This body holds the coil, springs and posts of a holding brake and leads the coil's flux to the armature. Distances run forward from its pole face.

- Armature: 59 mm across, 0.15 mm behind the face.
- Coil on its former: 31.2 mm bore, 44.2 mm outside, 6.5 mm long. Two spliced leads leave sideways at 0°, over a tongue of the former 7.2 mm wide.
- At radius 26 mm: six springs, 4.5 mm across and 7.65 mm long when set, at 30° and every 60°; three posts with 4.5 mm pins, 2.3 mm long, at 60° and every 120°. M3 × 18 screws pass through the posts from the front into a bracket 6.85 mm behind the face.
- Room: a 61.5 mm circle; housing floor at 9.85 mm; a 24.3 mm boss on it, up to 7.35 mm. A 10 mm shaft passes the middle, with a circlip 16.2 mm across from 0.9 mm forward of the face to 0.1 mm behind it. The hub that it holds, 18.8 mm across, starts 0.35 mm behind the face.

The flux is about 0.34 mWb by estimate; the springs push back with 104 N. 6,000 a year.

Flux and room pull against each other here. The body may be 9.85 mm long at most; I take 9.3. The coil's ring-shaped room is 6.8 mm deep, which leaves 2.5 mm of iron behind it. At 31 mm diameter that is 243 mm², so 0.34 mWb gives 1.4 T. The inner pole has 441 mm² and runs at 0.8 T.

It is pressed from soft magnetic iron powder and sintered, with coil room and lead slot formed in the die. Turning the same from bar would waste a good part of the iron. Pockets and holes are machined, then the pole faces are ground together.

The spring pockets are 7.5 mm deep, so 0.15 mm of each set spring stands out to reach the armature. They leave a 1 mm wall to the coil. The post holes are 0.03 mm under the pins for a press fit, and the screw heads are sunk in from the front. A recess, 25.5 mm wide and 2.4 mm deep, clears the housing's boss. The lead slot, 8 mm wide, lies between two springs.

CAD program (CadQuery, mm):

```python
"""Brake magnet body.

Its front face lies on z = 0, and z runs backward to the pole face at z = 9.3.
"""

import cadquery as cq

CLEAR = {3: 3.4, 4: 4.5}
BRAKE_D, BRAKE_BORE, BRAKE_SCREW_R, BRAKE_SCREW_ANGLE = 60, 20, 26, 60
MAGNET_BODY_L, COIL_ROOM, COIL_ROOM_DEPTH, MAGNET_BODY_RECESS = 9.3, (31, 45), 6.8, (25.5, 2.4)  # the recess clears the housing's boss
BRAKE_SINK_D, BRAKE_SINK_DEPTH, LEAD_SLOT_W = 6, 3.3, 8
SPRINGS = 6
SPRING_POCKET_D = 5
SPRING_POCKET_DEPTH = 7.5
SPACER_PIN_D = 4.5
SPACER_SEAT_L = 2.5
SPACER_PRESS = 0.03
SPACER_SEAT_PILOT = (4.3, 3.2)  # drilled, then reamed


def front_face(z):
    """A face that looks forward, for holes that go in from the front."""
    return cq.Workplane(cq.Plane(origin=(0, 0, z), xDir=(1, 0, 0), normal=(0, 0, -1)))


pole_face = cq.Workplane("XY", origin=(0, 0, MAGNET_BODY_L))

body = (
    cq.Workplane("XY")
    .circle(BRAKE_D / 2)
    .circle(BRAKE_BORE / 2)
    .extrude(MAGNET_BODY_L)
    .copyWorkplane(front_face(0))
    .circle(MAGNET_BODY_RECESS[0] / 2)
    .cutBlind(-MAGNET_BODY_RECESS[1])
)

body = (
    body.copyWorkplane(pole_face)
    .circle(COIL_ROOM[1] / 2)
    .circle(COIL_ROOM[0] / 2)
    .cutBlind(-COIL_ROOM_DEPTH)
)

# From the coil's room out through the outer pole
body = (
    body.copyWorkplane(pole_face)
    .moveTo(sum(COIL_ROOM) / 4, 0)
    .rect(BRAKE_D / 2, LEAD_SLOT_W, centered=(False, True))
    .cutBlind(-COIL_ROOM_DEPTH)
)

body = (
    body.copyWorkplane(front_face(0))
    .polarArray(BRAKE_SCREW_R, BRAKE_SCREW_ANGLE, 360, 3)
    .cboreHole(CLEAR[3], BRAKE_SINK_D, BRAKE_SINK_DEPTH)
    .copyWorkplane(pole_face)
    .polarArray(BRAKE_SCREW_R, BRAKE_SCREW_ANGLE, 360, 3)
    .hole(SPACER_SEAT_PILOT[0], SPACER_SEAT_PILOT[1])
    .copyWorkplane(pole_face)
    .polarArray(BRAKE_SCREW_R, BRAKE_SCREW_ANGLE, 360, 3)
    .hole(SPACER_PIN_D - SPACER_PRESS, SPACER_SEAT_L)
    .copyWorkplane(pole_face)
    .polarArray(BRAKE_SCREW_R, 180 / SPRINGS, 360, SPRINGS)
    .hole(SPRING_POCKET_D, SPRING_POCKET_DEPTH)
)

result = body
```
